Design the piece that carries a wheel's gear reducer on the robot's suspension arm. One design serves left and right, 2,000 a year.

Datum: the wheel axis and the outer face of the arm, which is 20 mm plate. The arm has four 11 mm holes on a grid 30 mm along and 50 mm high, centred 107 mm behind the axis at axis height. Two 8 mm dowels, pressed into it, stand 15 mm either side of that centre. The reducer comes from inboard. Its flange lies in the plane of the arm's outer face, with a 90 mm pilot 12 mm long and eight M8 threads evenly spaced on a 118 mm circle, the first 22.5° from straight ahead.

The tyre, 105 mm in radius, starts 19 mm outboard of the arm. Between radii of 30 and 86 mm the wheel is hollow for a further 26 mm.

The wheel puts 3 kN upwards at 44 mm outboard, and up to 110 N m of drive torque.

Only 19 mm lies between arm and tyre, so a flat plate is the natural form. I use 15 mm S355, which leaves 4 mm to the tyre. It is laser-cut, then bored and drilled.

Round the axis it is a disc of 71 mm radius, which carries the reducer's bolt circle and faces the hollow of the wheel. The M8 heads stand outboard in that hollow. A tail 80 mm high runs back to 137 mm and covers the arm's bolt grid. Its four holes are tapped M10, so the screws come through the arm from inboard and no heads stand in front of the tyre.

At the first bolts the wheel bends the tail with 3 kN × 92 mm + 110 N m = 386 N m, about 34 MPa beside the holes. Its 44 mm offset adds about 25 MPa of twist. Two holes, reamed to 8.03 mm, take the dowels. At 8.00 mm they would be too tight, as the dowels, made to m6, measure 8.006 to 8.015 mm. At 8.03 mm the plate slips over both with 0.015 to 0.024 mm of play. The holes' spacing may then differ from the dowels' by up to 0.015 mm, so both are reamed in one clamping. The plate is symmetrical about its length, so it also serves the other side.

The model, in CadQuery:

```python
"""Drive bracket."""

import cadquery as cq

CLEAR = {3: 3.4, 4: 4.5, 5: 5.5, 6: 6.6, 8: 9, 10: 11}
LEAD_IN, RUN = 0.5, 0.06
BRACKET_T = 15
BRACKET_R = 71
BRACKET_TAIL = 137
REDUCER_PILOT = 90
REDUCER_BOLT_R = 59
BRACKET_BOLT_X, BRACKET_BOLT_GRID, DOWEL = -107, (30, 50), 8
DOWEL_SLIP = DOWEL + RUN / 2  # the hole that slips over a pressed dowel

tail = (
    cq.Workplane("XY")
    .box(BRACKET_TAIL, BRACKET_BOLT_GRID[1] + 30, BRACKET_T, centered=(False, True, False))
    .translate((-BRACKET_TAIL, 0, 0))
)
bracket = (
    cq.Workplane("XY")
    .circle(BRACKET_R)
    .extrude(BRACKET_T)
    .union(tail)
    .edges("|Z")
    .filter(lambda e: e.Center().x < 0)
    .fillet(10)
)

# reducer pilot and dowel holes, with their lead-ins at the bottom
bracket = (
    bracket.faces(">Z")
    .workplane(origin=(0, 0, 0))
    .hole(REDUCER_PILOT)
    .center(BRACKET_BOLT_X, 0)
    .rarray(BRACKET_BOLT_GRID[0], 1, 2, 1)
    .hole(DOWEL_SLIP)
    .faces("<Z")
    .edges("%CIRCLE")
    .filter(lambda e: e.IsClosed())
    .chamfer(LEAD_IN)
)

# reducer bolts and tapped bracket bolts
bracket = (
    bracket.faces(">Z")
    .workplane(origin=(0, 0, 0))
    .polarArray(REDUCER_BOLT_R, 22.5, 360, 8)
    .hole(CLEAR[8])
    .center(BRACKET_BOLT_X, 0)
    .rarray(*BRACKET_BOLT_GRID, 2, 2)
    .hole(10)
)

result = bracket
```
